A robot's cable conduit, 33 mm outside, runs up the arm behind a flat guide plate. Four of these parts hold the plate off the arm.

Each stands on a round boss whose face is 14.8 mm across and at least 10.5 mm above the arm's surface. The boss has an M5 thread. An M5 × 35 screw passes through the 3 mm guide plate and your part into that thread, and needs at least 6 mm of grip there. The bosses stand 64 mm apart across the conduit, which must move freely between them. The only load is the conduit's light push on the plate. Surfaces should match the grey painted guide plate. 800 a year.

The conduit sets the length. It needs 33 mm, of which the boss gives 10.5, so anything under 22.5 mm would pinch it. I take 25 mm, which leaves 2.5 mm of play. The screw then has 35 − 3 − 25 = 7 mm in its thread.

A plain tube does the job: 12 mm outside, which stays on the 14.8 mm boss, with a 5.5 mm bore for the M5 screw. Between two of them remain 64 − 12 = 52 mm for the conduit.

Aluminium 6061 bar is drilled, parted off and faced. Square ends matter, since the screw clamps through them. Grey powder coating matches the guide plate.

The part in CadQuery (millimetres):

```python
"""Spacer."""

import cadquery as cq

CLEAR = {3: 3.4, 4: 4.5, 5: 5.5, 6: 6.6, 8: 9, 10: 11, 16: 17.5}
SPACER_D = 12
SPACER_LENGTH = 25

result = (
    cq.Workplane("XY")
    .circle(SPACER_D / 2)
    .circle(CLEAR[5] / 2)
    .extrude(SPACER_LENGTH)
)
```
